- What it is: the magnet core in the piston of a damper with magnetorheological fluid. The piston must hold 3,300 N in a 38 mm bore.
- Fluid: yields at about 33 kPa in 0.6 T. It flows between this core and a steel ring of 30.4 mm bore round it. With the current off it must flow easily.
- Coil: enamelled wire of 0.4 mm, at most 2.2 A.
- Datum: the core's upper end. A hollow rod screws in there, M6 × 0.75, 7.5 mm deep; the wires leave through it, sealed in epoxy that is injected from below.
- A guide plate with a 13 mm pilot, 1 mm high, sits on each end. An M4 screw holds the lower one, 7.5 mm deep.
- Room between the plates: up to 50 mm.
- Ten a year.

The bore's 1,134 mm² needs 2.9 MPa. A gap of 0.8 mm leaves the fluid free when the coil is off, and then takes 2.9 × 0.8 / (2 × 0.033) = 35 mm of pole. So the core is 28.8 mm across.

One coil between two long poles would need a neck too thick for this diameter. I use two coils, wound against each other, with poles of 8.5, 18 and 8.5 mm. The middle pole takes the flux of both. Both necks are 22 mm across. The upper one, less its holes, carries 0.6 × 790 / 333 = 1.4 T, or about 1.5 with stray flux, which mild steel S235 still conducts well. The coils' grooves are 7 mm wide, so the core is 49 mm long.

It is turned, then drilled. A slot 2 mm wide leads the wire across the middle pole, and a 3 mm side hole leads it to the rod. The M4 thread's 3.3 mm drill goes right through, so the epoxy can enter from below. Two holes at the lower end take a pin spanner.

The part in OpenSCAD (millimetres):

```openscad
/* Core. Two coils, wound against each other, share the middle pole. At 2.2 A the upper neck carries 1.5 T and the gap 0.6 T.

The origin is the core's middle, with z up; the upper end, the brief's datum, lies at z = 24.5. */

$fn = 96;

ROD_PITCH = 0.75;
WRENCH_D = 3;
WRENCH_DEEP = 3;
CORE_WRENCH_AT = 10;
ROD_THREAD = 6;
LEAD_HOLE = 3;
CORE_D = 28.8;
CORE_NECK = 22;
END_POLE = 8.5;
MID_POLE = 18;
COIL_W = 7;
CORE_PILOT_D = 13;
CORE_PILOT = 1;
CORE_SCREW = 4;
CORE_H = 2 * (END_POLE + COIL_W) + MID_POLE;
CORE_THREAD_L = 9;
CORE_DRILL_L = 15.5;
CORE_SCREW_THREAD = 9;
COIL_Z = (MID_POLE + COIL_W) / 2;
CROSSOVER_W = 2;
CROSSOVER_FLOOR = 12;
FILL_HOLE = 3.3;  // the tap drill of the piston's screw goes right through the core, and the potting is injected there
eps = 0.01;

// The room of a tapped hole along -z: the thread at its major diameter, then the tap drill.
module tapped(d, depth, drilled = 0, pitch = 0) {
    translate([0, 0, -depth]) cylinder(d = d, h = depth);
    if (drilled > 0)
        translate([0, 0, -drilled]) cylinder(d = d - pitch, h = drilled);
}

// The corners of a groove about z in a round of radius r, from below.
function groove(r, root, z, width) = [
    [r, z - width / 2], [root / 2, z - width / 2],
    [root / 2, z + width / 2], [r, z + width / 2]
];

module core_section() {
    r = CORE_D / 2;
    seat = CORE_PILOT_D / 2 + 0.01;
    floor_z = CORE_H / 2 - CORE_PILOT - 0.1;
    half = concat(groove(r, CORE_NECK, COIL_Z, COIL_W), [
        [r, CORE_H / 2 - 0.3],
        [r - 0.3, CORE_H / 2],
        [seat + 0.3, CORE_H / 2],
        [seat, CORE_H / 2 - 0.3],
        [seat, floor_z],
        [FILL_HOLE / 2, floor_z]
    ]);
    polygon(concat([for (i = [len(half) - 1 : -1 : 0]) [half[i][0], -half[i][1]]], half));
}

// The room of the slot across the middle pole.
module crossover() {
    translate([-CROSSOVER_W / 2, CROSSOVER_FLOOR, -MID_POLE / 2 - eps])
        cube([CROSSOVER_W, CORE_D, MID_POLE + 2 * eps]);
}

difference() {
    rotate_extrude() core_section();
    crossover();
    translate([0, 0, CORE_H / 2])
        tapped(ROD_THREAD, CORE_THREAD_L, CORE_DRILL_L, ROD_PITCH);
    translate([0, 0, -CORE_H / 2]) {
        rotate([180, 0, 0]) tapped(CORE_SCREW, CORE_SCREW_THREAD);
        for (a = [0, 180])  // for a pin spanner
            rotate([0, 0, a]) translate([CORE_WRENCH_AT, 0, -eps])
                cylinder(d = WRENCH_D, h = WRENCH_DEEP + eps);
    }
    translate([0, 0, COIL_Z]) rotate([-90, 0, 0])  // the coil's leads are potted in this hole
        cylinder(d = LEAD_HOLE, h = CORE_D);
}
```
